A prosthetic hand must keep its grip when the motor stops. Inside a fixed steel drum, with a bore of 13 mm and 4.2 mm deep, a driving carrier and a driven hub meet on one axis. The hub ends in a flat bar 3 mm thick. The carrier has two dogs with a gap of 5.5 mm between them, centred on the bar. Bar and dogs are both turned to a diameter of 10 mm. This part must let the carrier turn the hub either way, yet lock the hub to the drum when the fingers push back with 80 N mm. A light drag of about 10 N mm is acceptable. Annual quantity: 300.

A close coil that presses outward on the drum does both jobs. Its ends turn inward as tangs, one on each side of the bar. A dog pushes a tang from outside, winds the coil smaller and frees it; the bar pushes from inside and spreads it.

I use 0.7 mm spring wire at 0.71 mm pitch. In the drum, five turns come to 4.1 mm, which just fits the depth. They wrap about 30 radians, so at a friction of 0.1 the hold grows e³, some 20-fold, along the coil. The tangs sit 2.35 mm off the axis: 0.5 mm clear of the bar and 0.05 mm inside the dogs, so a dog always acts first. It is wound larger than the bore, for the drag that starts the lock: closing the wire from a mean radius of 6.3 mm to 6.14 mm takes 10 N mm.

The model shows the spring as wound, 13.3 mm outside, with its tangs 44° further apart than they sit in the drum. Wound to the 12.98 mm at which I lay it out in the drum, it would lie loose in the bore and never lock.

The model, in CadQuery:

```python
"""Backlock spring, drawn as wound: larger than the drum's 13 mm bore, which runs along Y from -15.4 to -11.2, and on which it presses with 10 N mm. Its tangs close up as it goes in, and then stand clear of the hub's bar."""

import math
import cadquery as cq

X = cq.Vector(1, 0, 0)
Y = cq.Vector(0, 1, 0)


def polar(radius, angle, centre=(0, 0)):
    return (centre[0] + radius * math.cos(math.radians(angle)), centre[1] + radius * math.sin(math.radians(angle)))


LOCK_BORE = 13
LOCK_BAR = 3
LOCK_WIRE = 0.7
COIL_PITCH = 0.71
TANG_PLAY = 0.5
TANG_BEND = 0.8
BACKLOCK_COIL = (LOCK_BORE, -15, 5, (LOCK_BAR + LOCK_WIRE) / 2 + TANG_PLAY, (2, 2))  # as it sits: its bore, start, turns, the tangs' offset and lengths
BACKLOCK_FREE_R = 6.3  # its mean radius as wound


def wire_along(path, d):
    """Sweeps a round wire."""
    start = cq.Plane(origin=path.positionAt(0), normal=path.tangentAt(0))
    return cq.Workplane(start).circle(d / 2).sweep(path, transition="transformed")


def coil_sizes(bore, offset):
    """The radius of a coil in that bore, and the angle at which its tangs leave it."""
    radius = bore / 2 - LOCK_WIRE / 2 - 0.01
    return radius, math.degrees(math.asin((offset + TANG_BEND) / (radius - TANG_BEND)))


def coil_with_tangs(bore, start, turns, offset, tangs, free_radius):
    """A close coil along +Y, as wound to its free radius. Closed into that bore, its ends turn inward along -X, offset to either side of the axis."""
    (radius, lead), bend = coil_sizes(bore, offset), TANG_BEND
    sweep_angle = (360 * turns - lead * sum(map(bool, tangs))) * radius / free_radius  # the same length of wire turns less far on the free radius
    rise = COIL_PITCH * sweep_angle / 360
    helix = cq.Wire.makeHelix(COIL_PITCH, rise, free_radius)
    edges = helix.rotate(cq.Vector(0, 0, 0), cq.Vector(0, 0, 1), lead).Edges()
    for side, height, length, turn in zip((1, -1), (0, rise), tangs, (0, sweep_angle + 2 * lead)):
        centre = cq.Vector(*polar(free_radius - bend, side * lead + turn), height)
        if length:
            arc = [centre + cq.Vector(*polar(bend, side * a + turn), 0) for a in (lead, (lead - 90) / 2, -90)]
            edges += [cq.Edge.makeThreePointArc(*arc), cq.Edge.makeLine(arc[2], arc[2] - cq.Vector(*polar(length, turn), 0))]
    path = cq.Wire.assembleEdges(edges).moved(cq.Location(cq.Plane((0, start, 0), X, Y)))
    return wire_along(path, LOCK_WIRE)


result = coil_with_tangs(*BACKLOCK_COIL, BACKLOCK_FREE_R)
```
